This is the left thigh of a 68 kg walking robot, carrying the knee's drive on the hip's output; both joints load it with up to 157 N m, and the hip also bends it sideways by as much, or twists it by as much when the thigh is level. Measured from the centre of the hip's output face, which looks outboard and has a 26 mm spigot, six M5 threads on a 48 mm circle and a 5 mm dowel 24 mm below, the knee's parallel axis lies 330 mm down and its drive's mounting plane 25 mm outboard, with a 72 mm pilot, six M5 threads on a 90 mm circle, a body 102 mm across reaching 109 mm inboard and an output face 11 mm outboard. The shin folds up behind by 140 degrees, so from 65 to 85 mm above the knee nothing may stand more than 20 mm behind the line between the axes; a cover and cable clips go on the inboard side, and 40 are needed a year.

The two seats lie 25 mm apart sideways, and each wants a 10 mm plate. That makes a beam 35 mm thick, and I mill it from 7075 billet rather than joining pieces.

From the inboard side come the outline and a 103 mm cradle for the knee drive, with a 4.5 mm wall round it. From the outboard side come three pockets, 29 mm deep. They leave a 6 mm skin, flanges of about 6 mm and 6 mm ribs. A 62 mm recess at the hip lets the screws reach their 10 mm plate.

Twist is the worst case, because the pockets leave an open channel; sideways bending comes next. At mid-length the channel is 70 mm wide with a section modulus of about 3,500 mm³, so 157 N m gives 45 MPa. In twist the solid ends keep the 226 mm of channel from warping, and there 157 N m puts about 155 MPa along the free edges of the flanges. 7075-T6 yields above 400 MPa, so the beam holds.

The back edge is hollowed with a 30 mm radius above the knee, down to 18 mm behind the axes' line, and the folded shin lies there. Cover and clip threads go through the skin, where the pockets leave room behind them.

CAD program (build123d, mm):

```python
"""Left thigh. A pocketed beam from the pitch output to the cradle of the knee module; it is hollowed at the back for the folded shank.
The origin lies where the hip's upright yaw axis crosses its pitch axis, 39 mm inboard of the hip's output face; x points outboard, y back and z up."""

import math
from functools import cache
from typing import NamedTuple
from build123d import *

HIP_Y = -10
THIGH = 330
BREAK = 0.5  # lead-in on pilots and seats
CORNER = 6  # inside corners of milled links
CLEARANCE = {2: 2.4, 2.5: 2.9, 3: 3.4, 4: 4.5, 5: 5.5, 6: 6.6, 8: 9}
HEAD = {2: (3.8, 1.5), 2.5: (4.5, 2), 3: (5.5, 2.5), 4: (7, 3), 5: (8.5, 4), 6: (10, 5), 8: (13, 6)}  # ISO 4762: head diameter, key
DOWEL_SLIP = 0.03


class Bearing(NamedTuple):
    bore: float
    od: float
    width: float
    pitch: float  # circle of the rollers or balls
    grams: tuple = ()


class Motor(NamedTuple):
    od: float
    stack: float
    length: float  # over the end windings
    gap_d: float
    bore: float
    rim: float
    wire: float
    torque: float
    peak: float
    rpm: int
    amps: float
    grams: tuple


class Gearing(NamedTuple):
    ratio: int
    od: float
    width: float
    pitch_d: float  # of the ring's teeth
    shaft: float
    pcd: float  # screws between its output and the hub
    m: float
    count: int
    grams: tuple
    cup: float = 0  # strain wave sets only: depth, boss and bore of the flexspline
    boss: float = 0
    bore: float = 0
    limit: float = 1000  # the driver keeps the output under this
    name: str = ""  # of a second set for the same housings


BEARING_FRONT = 4.5
SPACER = 4
SPACER_SPIGOT = 1.8
BULKHEAD = 6.5
SHIELD = 2.5
SHIELD_PILOT = 3
BOARD_STAND = 3.5
CAP = 15.5
CAP_LID = 2
ROD_SEAT = 8
MAGNET_THICK = 2.5
LEAD_PITCH = 6
SENSOR_ANGLE = 55
STATOR_KEY = 1
SOCKET = (10, 22, 7.5)
PLUG_WAIST = 6


class Module(NamedTuple):
    """One size of joint module. Its mounting face is z = 0, its output points to +z, its socket to +x."""
    name: str
    od: float
    plate: float  # thickness of the link that it is mounted on
    pcd: float
    mount_m: float
    tie_m: float
    tie_length: int
    hub: float
    seal: float
    spigot: float
    out_pcd: float
    out_m: float
    dowel: float
    ring_pin: tuple  # two stand in the gear housing: the first keys the gearing's ring in a radial slot, the second has room and bears only in an overload
    bearing: Bearing
    gear: Gearing
    motor: Motor

    pilot = property(lambda m: m.seal + 4)
    face = property(lambda m: m.plate + 1)  # the output face
    bearing_back = property(lambda m: -BEARING_FRONT - m.bearing.width)
    hub_back = property(lambda m: m.bearing_back + SPACER_SPIGOT + 0.2)
    ring_front = property(lambda m: m.bearing_back - SPACER - m.gear.cup)
    ring_back = property(lambda m: m.ring_front - m.gear.width)
    winding = property(lambda m: (m.motor.length - m.motor.stack) / 2)
    stack_front = property(lambda m: m.ring_back - BULKHEAD - 1 - m.winding)
    stack_back = property(lambda m: m.stack_front - m.motor.stack)
    end = property(lambda m: m.stack_back - m.winding - 1 - SHIELD_PILOT)  # rear face of the motor housing
    rear_bearing = property(lambda m: m.end + 0.7)
    magnets = property(lambda m: m.end - 1 - MAGNET_THICK)
    board = property(lambda m: m.end - SHIELD - BOARD_STAND)
    back = property(lambda m: m.end - SHIELD - CAP)
    board_d = property(lambda m: m.motor.od - 2)
    board_screw = property(lambda m: m.motor.od / 2 - 4)
    socket = property(lambda m: math.sqrt(m.board_d ** 2 - SOCKET[1] ** 2) / 2 - 0.5)
    tie = property(lambda m: Pos(m.socket + PLUG_WAIST, 0, m.back + CAP_LID))
    cap_pcd = property(lambda m: (m.od + m.motor.od) / 2)
    rod_length = property(lambda m: m.hub_back + ROD_SEAT - m.magnets)
    ring_pins = property(lambda m: [polar(m.pcd / 2, a) for a in (105, -105)])
    pin_reach = property(lambda m: (m.ring_pin[1] - m.gear.width) / 2)
    cup_pins = property(lambda m: [polar(m.gear.pcd / 2, s * 540 / m.gear.count) for s in (1, -1)])
    stator_pin = property(lambda m: seat((m.motor.od / 2 - STATOR_KEY, 0, m.stack_front - m.motor.stack / 2), X))
    lead_circle = property(lambda m: m.motor.gap_d / 2 + 3)
    leads = property(lambda m: [(-math.sqrt(m.lead_circle ** 2 - y * y), y) for y in (-LEAD_PITCH, 0, LEAD_PITCH)])
    sensor = property(lambda m: Rot(0, 0, -SENSOR_ANGLE) * Pos(m.lead_circle, 0))
    board_sensor = property(lambda m: Rot(0, 0, SENSOR_ANGLE) * Pos(m.lead_circle, 0))  # the board lies face down
    shield_screws = property(lambda m: ring_of(m.cap_pcd, 2, 90))


HIP = Module("Hip", 102, 10, 90, 5, 4, 50, 60, 68, 26, 48, 5, 5, (4, 32), Bearing(50, 80, 13, 64.3, (157, 113)),
             Gearing(25, 98, 24, 82, 9, 38, 6, 5, (390, 380, 14)), Motor(85, 23, 34, 63, 51, 2.2, 2, 2.4, 6.7, 1600, 10.5, (464, 191)))
ANKLE = Module("Ankle", 84, 10, 74, 4, 3, 40, 50, 58, 20, 40, 5, 5, (3, 28), Bearing(40, 65, 10, 52, (93, 67)),
               Gearing(36, 80, 20, 68, 8, 30, 5, 5, (205, 220, 8)), Motor(70, 10, 20, 51, 40, 2, 1.8, 0.75, 2.1, 3500, 7.2, (193, 72)))
ELBOW = Module("Elbow", 64, 7, 54, 3, 3, 45, 30, 37, 12, 22, 3, 3, (3, 16), Bearing(25, 41, 8, 32.7, (29, 21)),
               Gearing(80, 60, 6.5, 43.18, 8, 19, 4, 6, (75, 30, 45), 21.4, 27.2, 11, 43), Motor(50, 8, 16, 35, 26, 1.6, 1.4, 0.25, 0.7, 5000, 3.4, (85, 33)))
LEG_PLATE = 10
PITCH_FACE = 28  # yaw axis to the face of the hip pitch module
THIGH_WEB = PITCH_FACE + HIP.face
KNEE_FACE, KNEE_CRADLE, THIGH_SKIN = 64, 56, 6  # yaw axis to the face of the knee module; radius of the thigh round it; web and flanges of the thigh
THIGH_POCKETS = ([(-32, -42), (27, -42), (22, -112), (-37, -112)], [(-37, -118), (21, -118), (17, -190), (-41, -190)], [(-42, -196), (16, -196), (12, -268), (-46, -268)])  # y, z
SHANK_FACE = 8
WAIST_BRACKET = (112, 50)  # width, height
CLIP_SCREW = 8
TORSO_DEPTH = 66
ELBOW_FACE = 38
NECK_FACE = 1375
NECK_D = 86
NECK_SHELL = (1377, 1438)


class Skin(NamedTuple):
    """A smooth body in two halves. Rows are (z, x0, x1, y0, y1, n): n is 2 for an ellipse, more for a fuller section, or a pair for the two halves."""
    rows: tuple
    pull: str  # the halves part across this axis ...
    part: float  # ... here
    flat: float = 0  # half the length of a straight stretch in the middle of each half
    folds: tuple = ()  # ridges in the cloth: x, z, slant, length, width, height
    step: float = 14  # between sections
    points: int = 25  # on each half section
    armhole: int = 0  # a sleeve's sections fan out from the level to the jacket's armhole on this side


COVERS = {
    "Chest cover": (Skin(((1112, -146, 146, -114, 0, 3.5), (1200, -146, 146, -114, 0, 3.5), (1270, -146, 146, -100, 0, 3.5), (1305, -146, 146, -84, 0, 3.5)), "y", -TORSO_DEPTH), -1, -TORSO_DEPTH,
                    [(x, z) for x in (-134.5, 134.5) for z in (1135, 1265)]),
    "Belly cover": (Skin(((912, -146, 146, -100, 0, 3.5), (1000, -146, 146, -110, 0, 3.5), (1111, -146, 146, -114, 0, 3.5)), "y", -TORSO_DEPTH), -1, -TORSO_DEPTH,
                    [(x, z) for x in (-134.5, 134.5) for z in (930, 1080)]),
    "Upper back cover": (Skin(((1112, -146, 146, 0, 116, 3.5), (1200, -146, 146, 0, 116, 3.5), (1270, -146, 146, 0, 108, 3.5), (1305, -146, 146, 0, 94, 3.5)), "y", TORSO_DEPTH), 1, TORSO_DEPTH,
                         [(x, z) for x in (-134.5, 134.5) for z in (1135, 1265)]),
    "Lower back cover": (Skin(((912, -146, 146, 0, 112, 3.5), (1000, -146, 146, 0, 116, 3.5), (1111, -146, 146, 0, 116, 3.5)), "y", TORSO_DEPTH), 1, TORSO_DEPTH,
                         [(x, z) for x in (-134.5, 134.5) for z in (930, 1080)]),
    "Pelvis cover": (Skin(((800, -120, 120, -92, 0, 3), (830, -146, 146, -100, 0, 3), (890, -146, 146, -98, 0, 3)), "y", -60), -1, HIP_Y - WAIST_BRACKET[0] / 2,
                     [(x, z) for x in (-38, 38) for z in (850, 884)]),
    "thigh cover": (Skin(((-200, -34, 0, -52, 18, 4), (-170, -46, 0, -51, 19, 4), (-130, -50, 0, -50, 20, 4), (-85, -50, 0, -50, 20, 4)), "x", 30), -1, THIGH_WEB, [(4, -100), (-32, -150), (2, -180)]),
    "Shin cover": (Skin(((-312, -36, 36, -41, 0, 2.8), (-282, -38, 38, -48, 0, 3), (-268, -41, 41, -62, 0, 3.8), (-244, -45, 45, -86, 0, 6), (-200, -49, 49, -88, 0, 8), (-155, -53, 53, -88, 0, 8), (-110, -53, 53, -88, 0, 8), (-66, -51, 51, -86, 0, 6)),
                        "y", -30), -1, -SHANK_FACE - ANKLE.plate, [(-36, -73), (36, -73), (-20, -250), (20, -250)]),
    "upper arm cover": (Skin(((-205, -62, 42, 0, 48, 3), (-175, -61, 42, 0, 52, 2.8), (-145, -60, 42, 0, 52, 2.8), (-112, -59, 42, 0, 50, 2.8)), "y", 4), 1, 20, [(-48, -132), (-51, -195)]),
    "Neck shell": (Skin(((NECK_SHELL[0], -NECK_D / 2, NECK_D / 2, -NECK_D / 2, 0, 2), (NECK_SHELL[1], -NECK_D / 2, NECK_D / 2, -NECK_D / 2, 0, 2)), "y", -0.1), -1, -26,
                   [(0, NECK_FACE + 9)]),
}


def polar(r, angle):
    return r * math.cos(math.radians(angle)), r * math.sin(math.radians(angle))


def ring_of(pcd, count=6, start=0):
    return [polar(pcd / 2, start + 360 * k / count) for k in range(count)]


def wrap(plane, *circles):
    """A face pulled tight round circles (u, v, r), taken anticlockwise; r = 0 is a sharp corner, r < 0 an inside one."""
    pairs = list(zip(circles, circles[1:] + circles[:1]))
    normals = [math.atan2(b[1] - a[1], b[0] - a[0]) - math.acos((a[2] - b[2]) / math.dist(a[:2], b[:2])) for a, b in pairs]
    on = lambda c, t: plane.from_local_coords((c[0] + c[2] * math.cos(t), c[1] + c[2] * math.sin(t)))
    edges = []
    for k, (a, b) in enumerate(pairs):
        way = math.copysign(1, a[2])
        sweep = way * (way * (normals[k] - normals[k - 1]) % math.tau)
        if a[2] and 1e-6 < abs(sweep) < math.tau - 1e-6:
            edges.append(Edge.make_three_point_arc(on(a, normals[k - 1]), on(a, normals[k] - sweep / 2), on(a, normals[k])))
        if (on(a, normals[k]) - on(b, normals[k])).length > 1e-6:
            edges.append(Edge.make_line(on(a, normals[k]), on(b, normals[k])))
    return Face(Wire(edges))


def outline(plane, *corners):
    """A face through corners (u, v) or (u, v, radius)."""
    points = [Vector(c[:2]) for c in corners]
    if sum(a.cross(b).Z for a, b in zip(points, points[1:] + points[:1])) < 0:
        return outline(plane, *corners[::-1])
    circles = []
    for k, c in enumerate(corners):
        back, on, r = (points[k - 1] - points[k]).normalized(), (points[(k + 1) % len(points)] - points[k]).normalized(), c[2] if len(c) > 2 else 0
        centre = points[k] + (back + on) * (r / back.cross(on).length) if r else points[k]
        circles.append((centre.X, centre.Y, math.copysign(r, on.cross(back).Z) if r else 0))
    return wrap(plane, *circles)


def at_x(x):
    """Sketch plane across x, with y and z as its axes."""
    return Plane.YZ.offset(x)


X, Y, Z = Vector(1, 0, 0), Vector(0, 1, 0), Vector(0, 0, 1)


def seat(origin, normal, x_dir=None):
    """A place whose z points along normal."""
    return Plane(origin, x_dir or (Y if abs(Vector(normal).X) > 0.9 else X), normal).location


def chamfered(profile):
    """Corners (r, z) of a turned profile given as (diameter, z) or (diameter, z, chamfer)."""
    points, out = [Vector(p[0] / 2, p[1]) for p in profile], []
    for k, p in enumerate(profile):
        ends = [points[k] + (points[j % len(points)] - points[k]).normalized() * p[2] for j in (k - 1, k + 1)] if len(p) > 2 else [points[k]]
        out += [(round(e.X, 4), round(e.Y, 4)) for e in ends]
    return out


def half_section(*profile):
    return Face(Wire.make_polygon([(r, 0, z) for r, z in chamfered(profile)]))


def drilled(*steps):
    """The room of a hole that goes down from z = 0, in steps (diameter, depth)."""
    tops = [0, *(depth for _, depth in steps)]
    return Solid.revolve(half_section((0, 0), *((d, -z) for (d, depth), top in zip(steps, tops) for z in (top, depth)), (0, -tops[-1])), 360, Axis.Z)


def bored(d, depth, top=0, bottom=0):
    """The room of a fitted bore that goes down from z = 0, with lead-ins at its ends."""
    ends = [(d + 2 * top, 0), (d, -top)] if top else [(d, 0)], [(d, bottom - depth), (d + 2 * bottom, -depth)] if bottom else [(d, -depth)]
    return Solid.revolve(half_section((0, 0), *ends[0], *ends[1], (0, -depth)), 360, Axis.Z)


def sink_of(m):
    return m + 0.2


@cache
def screw_hole(m, depth, sink=0):
    """The room of a clearance hole, counterbored by sink."""
    return drilled(*([(HEAD[m][0] + 0.5, sink)] if sink else []), (CLEARANCE[m], depth))


def holes(tool, place, spots=((0, 0),)):
    """Cuts the room of a hole from the part in hand, at spots on a place."""
    with Locations(*(place * Pos(u, v) for u, v in spots)):
        add(tool, mode=Mode.SUBTRACT)


def mount_holes(m, place):
    """Pilot bore and counterbored holes for a module whose mounting face lies at place."""
    holes(bored(m.pilot, m.plate, bottom=BREAK), place * Pos(0, 0, m.plate))
    holes(screw_hole(m.mount_m, m.plate, sink_of(m.mount_m)), place * Pos(0, 0, m.plate), ring_of(m.pcd, start=30))


def hub_holes(m, place, thick, sunk=False):
    """Pilot bore, screw holes and dowel hole in a plate on the output of a module at place."""
    top = place * Pos(0, 0, m.face + thick)
    holes(bored(m.spigot, thick, bottom=BREAK), top)
    holes(screw_hole(m.out_m, thick, sink_of(m.out_m) * sunk), top, ring_of(m.out_pcd, start=30))
    holes(drilled((m.dowel + DOWEL_SLIP, thick)), top, [(m.out_pcd / 2, 0)])


def post_seats(name):
    """Where a cover's posts stand on its link; z points outward."""
    skin, side, base, spots = COVERS[name]
    pull, across = (X, Y) if skin.pull == "x" else (Y, X)
    return [seat(pull * base + across * u + Z * z, pull * side) for u, z in spots]


PITCH_SEAT = seat((PITCH_FACE, 0, 0), X, -Z)  # from the pitch axis
KNEE_SEAT = seat((KNEE_FACE, 0, -THIGH), X, -Z)
CLIPS = {"thigh": (7, [seat((THIGH_WEB, y, z), -X, Y) for y, z in ((-20, -128), (-38, -232))]), "upper arm": (5, [seat((-ELBOW_FACE - ELBOW.face, 2.5 + CLIP_SCREW, -200), X, -Y)])}


def clip_holes(name, tool):
    d, places = CLIPS[name]
    for place in places:
        holes(tool, place, [(d / 2 + CLIP_SCREW, 0)])


outer = KNEE_FACE + HIP.plate
with BuildPart() as thigh:
    extrude(wrap(at_x(THIGH_WEB), (0, 0, 36), (0, -THIGH, KNEE_CRADLE), (48, 74 - THIGH, -30)), outer - THIGH_WEB, X)
    holes(drilled((HIP.hub + 2, outer - THIGH_WEB - LEG_PLATE)), seat((outer, 0, 0), X))
    holes(drilled((HIP.od + 1, KNEE_FACE - THIGH_WEB)), KNEE_SEAT)
    for corners in THIGH_POCKETS:
        extrude(outline(at_x(outer), *((y, z, CORNER) for y, z in corners)), outer - THIGH_WEB - THIGH_SKIN, -X, mode=Mode.SUBTRACT)
    hub_holes(HIP, PITCH_SEAT, LEG_PLATE)
    mount_holes(HIP, KNEE_SEAT)
    for place in post_seats("thigh cover"):
        holes(drilled((3, THIGH_SKIN)), place)
    clip_holes("thigh", drilled((4, THIGH_SKIN)))

result = thigh.part
```
